Design the inner end of a belt conveyor. The rollers' axes are at height 0, and x counts from mid-deck.

- At x -212: the driven shaft's bearing, 12 x 28 x 8 mm.
- At x 212: the idler axle's 12 mm neck. An M5 screw from the end moves it 16 mm in and 5 mm out.
- At x ±100: cross profiles with M5 threads.
- At height -32: the base, with M5 threads at x ±64 and a 5 mm pin at 0. Keys reach it only from above.
- At x -137, height -62: a gearmotor, pilot 38.1 mm, four M5 on a 47.14 mm square. It slides 1 mm away from the roller, 4 mm toward it.
- M3 screws for a top cover at x ±40 and ±170, and for a guard at x -118 and -179, height -94.
- A belt tightener with two M4 screws at x -186, heights -39 and -69.
- A toothed belt from the motor to the driven shaft, on the plate's side away from the conveyor belt. The plate shields it beside the tightener.

Each bearing carries 720 N.

Roller, motor and base must stay true to each other, so one plate carries them all. It is milled from 10 mm 6061-T6 in one set-up, then drilled in its edges in a jig and powder coated, with the bearing's seat, the idler's slot, the motor pilot's slot, the pin's hole and the threads masked.

The main bar is 466 x 44 mm. A foot 156 mm wide reaches the base, and a mount drops to -99 mm for the motor. The bearing's seat is 8 mm deep and leaves a 2 mm lip as its stop.

The idler's slot is 12.2 mm wide, with 21 mm between its end centres. The tension screw's head sits in a notch in the plate's end, and 4.4 mm of metal between notch and slot take its pull.

The base screws lie in windows of 14 x 20 mm above a 6 mm sole. Holes of 6 mm from the top edge let the key through. Pilot and motor screws run in parallel slots, 5 mm between centres, so the motor can tighten its belt.

CAD program (CadQuery, mm):

```python
"""Inner rail. It lies flat: y is the height above the rollers' axes, and the face at z = 10 looks at the conveyor belt."""

import math
import cadquery as cq

SIDES = (-1, 1)
LEAD_IN = 0.5
PITCH = {3: 0.5, 4: 0.7, 5: 0.8, 6: 1, 8: 1.25}
CLEAR = {3: 3.4, 4: 4.5, 5: 5.5, 6: 6.6, 8: 9}
PIN_D = 5
BEARING_D = 28
BEARING_W = 8
JACK_THREAD_L = 10
SPINE_TOP = 556
SPINE_SCREW_XS = (-64, 64)
ROLLER_X = 212
ROLLER_Z = 588
PLATE_T = 10
RAIL_L = 466
RAIL_H = 44
RAIL_R = 8
RAIL_FOOT_W, INSIDE_R, SHAFT_WAY = 156, 4.5, 23
SOLE_T, FOOT_WINDOW, KEY_WAY, PLATE_PIN_DEPTH = 6, (14, 20), 6, 9  # a plate's screws lie in windows and are driven from above
SLACKEN, TAKE_UP = 16, 5  # the idler's travel: in, until the guide strips pass over the rollers, and out
AXLE_SLOT, NOTCH_DEPTH, NOTCH_H = 12.2, 5.5, 18
MEMBER_X = 100
TOOTH_PITCH = 5
TEETH = 24
TOOTHED_TEETH = 63
CENTRES = (TOOTHED_TEETH - TEETH) * TOOTH_PITCH / 2
MOTOR_DROP = 62
MOTOR_X = ROLLER_X - math.sqrt(CENTRES**2 - MOTOR_DROP**2)
MOTOR_PILOT = 38.1
MOTOR_HOLES = 47.14
MOTOR_SLIDE = (-1, 4)  # toward the roller
MOUNT_IN, MOUNT_OUT, MOUNT_DROP = 105, 186, 99
GUARD_NOSE = 219
GUARD_SCREW_XS = (118, 179)
GUARD_SCREW_DROP = 94
LOBE_W, LOBE_DROP = 23, 31.5  # the rail shields the toothed belt beside the belt tightener
GAP_SCREW_XS = (40, 170)
GAP_THREAD = 6
JACK_DROP = 54
JACK_SCREWS = 30


def rounded_plate(width, height, corner, centre):
    """A piece of plate with rounded corners, from z = 0 up."""
    return (
        cq.Workplane("XY")
        .box(width, height, PLATE_T, centered=(True, True, False))
        .edges("|Z")
        .fillet(corner)
        .translate((*centre, 0))
    )


def turned(profile):
    """A round piece about the z axis, from (diameter, z) points."""
    return (
        cq.Workplane("XZ")
        .polyline([(d / 2, z) for d, z in profile])
        .close()
        .revolve(360, (0, 0, 0), (0, 1, 0))
    )


def tap_drill_depth(d, depth):
    return depth + 3 * PITCH[d]


def blind_thread(d, depth):
    """The room of a blind tapped hole under z = 0, with its drill's point."""
    core, deep = d - PITCH[d], tap_drill_depth(d, depth)
    return turned([(0, 0), (d, 0), (d, -depth), (core, -depth), (core, -deep), (0, -deep - 0.3 * core)])


def pin_seat(depth, d=PIN_D):
    """The room of a blind hole for a locating pin under z = 0, with its drill's point."""
    return turned([(0, 0), (d, 0), (d, -depth), (0, -depth - 0.3 * d)])


def at_points(workplane, room):
    """The room at each of the workplane's points."""
    shape = room.val()
    return workplane.eachpoint(lambda loc: shape.moved(loc), True)


FOOT_DROP = ROLLER_Z - SPINE_TOP
MEMBERS = [(s * MEMBER_X, 0) for s in SIDES]
MOTOR_SLOT_AT, MOTOR_SLOT_L = (-MOTOR_X - sum(MOTOR_SLIDE) / 2, -MOTOR_DROP), MOTOR_SLIDE[1] - MOTOR_SLIDE[0]
GUARD_SCREWS = [(-x, -GUARD_SCREW_DROP) for x in GUARD_SCREW_XS]
JACK_DROPS = [JACK_DROP + s * JACK_SCREWS / 2 for s in SIDES]


def plate_outline():
    """A roller plate with its foot, the notch for the tension screw's head and the motor's mount."""
    foot = (
        cq.Workplane("XY")
        .box(RAIL_FOOT_W, FOOT_DROP, PLATE_T, centered=(True, True, False))
        .translate((0, -FOOT_DROP / 2, 0))
    )
    mount = rounded_plate(MOUNT_OUT - MOUNT_IN, MOUNT_DROP, 2, (-(MOUNT_IN + MOUNT_OUT) / 2, -MOUNT_DROP / 2))
    lobe = rounded_plate(LOBE_W, LOBE_DROP, 2, (LOBE_W / 2 - GUARD_NOSE, -LOBE_DROP / 2))
    inside_corners = cq.selectors.BoxSelector(
        (-GUARD_NOSE - 1, -RAIL_H / 2 - 0.01, 1),
        (GUARD_NOSE + 1, -RAIL_H / 2 + 0.01, PLATE_T - 1),
    )
    return (
        rounded_plate(RAIL_L, RAIL_H, RAIL_R, (0, 0))
        .union(foot)
        .union(mount)
        .union(lobe)
        .edges(inside_corners)
        .fillet(INSIDE_R)
        .cut(rounded_plate(2 * NOTCH_DEPTH, NOTCH_H, INSIDE_R, (RAIL_L / 2, 0)))
    )


def roller_plate(plate):
    """The plate before its motor slots and tapped holes are cut."""
    axle_slot = (
        cq.Workplane("XY")
        .center(ROLLER_X + (TAKE_UP - SLACKEN) / 2, 0)
        .slot2D(SLACKEN + TAKE_UP + AXLE_SLOT, AXLE_SLOT)
        .extrude(PLATE_T)
    )
    bearing_seat = turned([
        (0, 0),
        (SHAFT_WAY, 0),
        (SHAFT_WAY, PLATE_T - BEARING_W),
        (BEARING_D, PLATE_T - BEARING_W),
        (BEARING_D, PLATE_T - LEAD_IN),
        (BEARING_D + 2 * LEAD_IN, PLATE_T),
        (0, PLATE_T),
    ]).translate((-ROLLER_X, 0, 0))
    members = cq.Workplane("XY").pushPoints(MEMBERS).circle(CLEAR[5] / 2).extrude(PLATE_T)
    tension_screw = (
        cq.Workplane("YZ", origin=(RAIL_L / 2, 0, PLATE_T / 2))
        .circle(CLEAR[5] / 2)
        .extrude(-(RAIL_L / 2 - ROLLER_X))
    )
    plate = plate.cut(axle_slot).cut(bearing_seat).cut(members).cut(tension_screw)

    for x in SPINE_SCREW_XS:
        plate = plate.cut(rounded_plate(*FOOT_WINDOW, 2.5, (x, SOLE_T - FOOT_DROP + FOOT_WINDOW[1] / 2)))
    for start, d, depth in (
        (RAIL_H / 2, KEY_WAY, RAIL_H / 2 + FOOT_DROP - SOLE_T - 1),
        (SOLE_T - FOOT_DROP, CLEAR[5], SOLE_T),
    ):
        plate = plate.cut(
            cq.Workplane("ZX", origin=(0, start, PLATE_T / 2))
            .pushPoints([(0, x) for x in SPINE_SCREW_XS])
            .circle(d / 2)
            .extrude(-depth)
        )

    pin_at = cq.Workplane("XZ", origin=(0, -FOOT_DROP, PLATE_T / 2)).pushPoints([(0, 0)])
    return plate.cut(at_points(pin_at, pin_seat(PLATE_PIN_DEPTH)))


def make_inner_rail():
    motor = cq.Workplane("XY").center(*MOTOR_SLOT_AT)
    pilot_slot = motor.slot2D(MOTOR_SLOT_L + MOTOR_PILOT + 0.2, MOTOR_PILOT + 0.2).extrude(PLATE_T)
    screw_slots = (
        motor.rarray(MOTOR_HOLES, MOTOR_HOLES, 2, 2)
        .slot2D(MOTOR_SLOT_L + CLEAR[5], CLEAR[5])
        .extrude(PLATE_T)
    )
    guard_screws = cq.Workplane("XY").pushPoints(GUARD_SCREWS).circle(3 / 2).extrude(PLATE_T)
    jacks = cq.Workplane(
        cq.Plane(origin=(-MOUNT_OUT, 0, PLATE_T / 2), xDir=(0, 1, 0), normal=(-1, 0, 0))
    ).pushPoints([(-drop, 0) for drop in JACK_DROPS])
    gap_screws = cq.Workplane("ZX", origin=(0, RAIL_H / 2, PLATE_T / 2)).pushPoints(
        [(0, s * x) for x in GAP_SCREW_XS for s in SIDES]
    )
    return (
        roller_plate(plate_outline())
        .cut(pilot_slot)
        .cut(screw_slots)
        .cut(guard_screws)
        .cut(at_points(jacks, blind_thread(4, JACK_THREAD_L)))
        .cut(at_points(gap_screws, blind_thread(3, GAP_THREAD)))
    )


result = make_inner_rail()
```
